On each side of a cutting machine's welded bed, a profile rail and a gear rack lie side by side, and this piece carries one half of them, 1750 mm from the middle of the way to its end. It lies on a 150 mm wide steel tube whose centre lies 42 mm outboard of the rail's centre, and both seats must be 25 mm above the tube. The rail is 23 mm wide, with M6 screws every 60 mm from 30 mm on, reaching 12 mm into the seat; its guide blocks are 48 mm wide and pass 5.5 mm above it. The rack's back is 33.2 mm outboard of the rail's centre and the rack is 24 mm wide; its M6 screws lie at 42.2 mm, every 125 mm from 62.5 mm on, and reach 13 mm deep. The pinion pushes with up to 2970 N along the rack and 1150 N against its back. Yearly need: 240, plus as many mirrored.

Rail and rack must be straight and parallel to each other, and welding will pull any bar out of line. So I weld on S235 flat bar with stock on top and mill it afterwards, in place. Both halves of a way are milled in the same set-up, on a portal mill with more than 3500 mm of travel, so that no step is left under the rail where the bars meet.

Milling leaves a rib between the two seats, 21.7 mm wide. Its inner side locates the rail and its outer side the rack's back, so both are pushed against faces cut in one set-up, and the pinion's 1150 N goes into solid steel instead of the screws. The rib is 4 mm high, because the guide blocks pass over it at 5.5 mm.

The bar is 70 mm wide, just enough for rail, rib and rack. Threads are 14 mm deep under the rail and 15 under the rack, with 3 mm more for the drill. That leaves 7 mm of the 25 closed below, so no hole breaks into the weld side.

The model, in CadQuery:

```python
"""Rail pad. Rail and rack are pushed against the two sides of the rib before their screws are tightened.
Each side's pad is two bars, this one and its mirror image, butt welded on the tube and then milled in one set-up.
x runs from the middle of the way, y outboard from the bed's centre line (the rail's centre is at 838) and z up from the floor (the seats are at 800)"""

import math
import cadquery as cq

PAD_Z, PAD_T, PAD_Y, PAD_RIB = 800, 25, (826, 896), 4
FRAME_TOP = PAD_Z - PAD_T

Y_GUIDE = dict(rail_w=23, screw=6, seat=13)
RAIL_PITCH = 60
RAIL_Y = 838
Y_RAIL_L = 3500
TURN = 200
PINION_R = TURN / math.tau
RACK_BACK = 22
RACK_HOLES = 125
Y_RACK_L = 3260
PINION_Y = 925
PITCH = {3: 0.5, 4: 0.7, 5: 0.8, 6: 1, 8: 1.25, 10: 1.5, 12: 1.75, 24: 3}


def row(count, pitch, middle=0):
    return [middle + (k - (count - 1) / 2) * pitch for k in range(count)]


def block(x, y, z):
    """A box between two values on each axis."""
    return cq.Workplane("XY", origin=(x[0], y[0], z[0])).box(x[1] - x[0], y[1] - y[0], z[1] - z[0], centered=False)


def tap(body, at, d, length, grip):
    """Tapped holes, blind with the drill three pitches deeper; grip is what the head clamps."""
    seats = cq.Workplane("XY", origin=(0, 0, PAD_Z))
    depth = math.ceil(length - grip + 2 * PITCH[d])
    pilot = round(d - PITCH[d] + 0.01, 1)
    return (
        body.copyWorkplane(seats).pushPoints(at).hole(d, depth)
        .copyWorkplane(seats).pushPoints(at).hole(pilot, depth + 3 * PITCH[d])
    )


Y_RAIL_SCREWS = [(x, RAIL_Y) for x in row(58, RAIL_PITCH)]
Y_RACK_SCREWS = [(x, PINION_Y - PINION_R + 9 - RACK_BACK) for x in row(Y_RACK_L // RACK_HOLES, RACK_HOLES)]
RIB_SIDES = (RAIL_Y + Y_GUIDE["rail_w"] / 2, PINION_Y - PINION_R - RACK_BACK)

pad = block((0, Y_RAIL_L / 2), PAD_Y, (FRAME_TOP, PAD_Z))
pad = pad.union(block((0, Y_RAIL_L / 2), RIB_SIDES, (PAD_Z, PAD_Z + PAD_RIB)))
pad = tap(pad, Y_RAIL_SCREWS, Y_GUIDE["screw"], 25, Y_GUIDE["seat"])
pad = tap(pad, Y_RACK_SCREWS, 6, 30, 17)

result = pad
```
